This shaft carries a gear inside a small sweeper's gearbox and brings its rotation out to a pulley that drives two brushes. Heights are from the floor of the lower bearing hole. That hole is 2.15 mm in bore and 2.1 deep; the upper bearing, also 2.15, runs from 10.9 to 14.2. The plastic gear lies from 2.2 to 10.7 with a bore of 1.95, and has a recess in its top face 3.9 wide and 0.9 deep. The pulley's blind bore, 1.95, runs from 14.7 to 19.7. Both hubs are pressed on by hand tools and must end at these heights without measuring. The shaft turns at about 220 rpm in grease, passes up to 9 mN m to the pulley, and takes a belt pull of up to 2 N at height 19.0. We need 200,000 a year.

The two hubs have to find their own heights, so the shaft itself must provide the stops. A collar 3.6 mm across and 0.9 thick fills the gear's recess flush, and the gear is pushed up against it from below. The pulley stops when its blind bore meets the shaft's upper end. That makes the length 19.5 mm, with 0.2 left under the lower end.

Cold heading suits this at 200,000 a year: the collar is upset on 2 mm wire, where turning would cut most of a 3.6 mm bar away. Knurls under the two hubs carry the torque. On a smooth shaft the 9 mN m, which is 9 N at the surface, would hang on friction alone, and that fades as the plastic relaxes. The knurls run from 3 to 9 mm and from 15.2 to 19.2 mm above the hole's floor, clear of both bearings. Each has 12 straight grooves 0.05 mm deep, twice the 0.025 that a bore can close into them, and is sized to 2.00 mm across its crests. That passes the upper bearing's 2.15 and stretches the hubs' 1.95 bores by 0.05 / 1.95 = 2.6%; higher crests could split the plastic in time. The diameter of 2 mm is ample. The belt pulls 4.8 mm above the upper bearing, so bending is 2 x 4.8 x 32 / (π x 2³) = 12 MPa. Both ends have 0.3 mm chamfers to enter the bores.

The part in CadQuery (millimetres):

```python
"""Take-off shaft. z = 0 is its lower end, 0.2 above the floor of the lower bearing hole.

GEAR_TOP, PIN_FLOOR and TAKE_OFF_Z are heights from the gearbox's underside, 0.9 below that floor.
"""

import cadquery as cq

LEAD = 0.3  # lead-in of bores and spigots
HEAD_T = 0.9
PIN_D = 2
GEAR_TOP = 11.6
PIN_FLOOR = 0.9
TAKE_OFF_Z = 15.6
TAKE_OFF_H = 6
PULLEY_FLOOR = 1
KNURLS = ((2.8, 8.8), (15, 19))  # under the gear and the pulley, from the shaft's lower end
KNURL_GROOVES, KNURL_DEPTH = 12, 0.05

TAKE_OFF_SHAFT_Z, TAKE_OFF_COLLAR_D = PIN_FLOOR + 0.2, 3.6
TAKE_OFF_SHAFT_L = TAKE_OFF_Z + TAKE_OFF_H - PULLEY_FLOOR - TAKE_OFF_SHAFT_Z

r, h = PIN_D / 2, TAKE_OFF_COLLAR_D / 2
z = GEAR_TOP - HEAD_T - TAKE_OFF_SHAFT_Z
profile = [
    (0, 0),
    (r - LEAD, 0),
    (r, LEAD),
    (r, z),
    (h - 0.2, z),
    (h, z + 0.2),
    (h, z + HEAD_T - 0.2),
    (h - 0.2, z + HEAD_T),
    (r, z + HEAD_T),
    (r, TAKE_OFF_SHAFT_L - LEAD),
    (r - LEAD, TAKE_OFF_SHAFT_L),
    (0, TAKE_OFF_SHAFT_L),
]

shaft = cq.Workplane("XZ").polyline(profile).close().revolve(360, (0, 0, 0), (0, 1, 0))

# Straight knurls that grip the hubs; their crests stay at the shaft's diameter
for low, high in KNURLS:
    groove = (
        cq.Workplane("XY", origin=(0, 0, low))
        .polyline([(-KNURL_DEPTH, 0), (KNURL_DEPTH, -2 * KNURL_DEPTH), (KNURL_DEPTH, 2 * KNURL_DEPTH)])
        .close()
        .extrude(high - low)
        .val()
    )
    grooves = (
        cq.Workplane("XY")
        .polarArray(PIN_D / 2, 0, 360, KNURL_GROOVES)
        .eachpoint(lambda loc: groove.moved(loc))
    )
    shaft = shaft.cut(grooves)

result = shaft
```
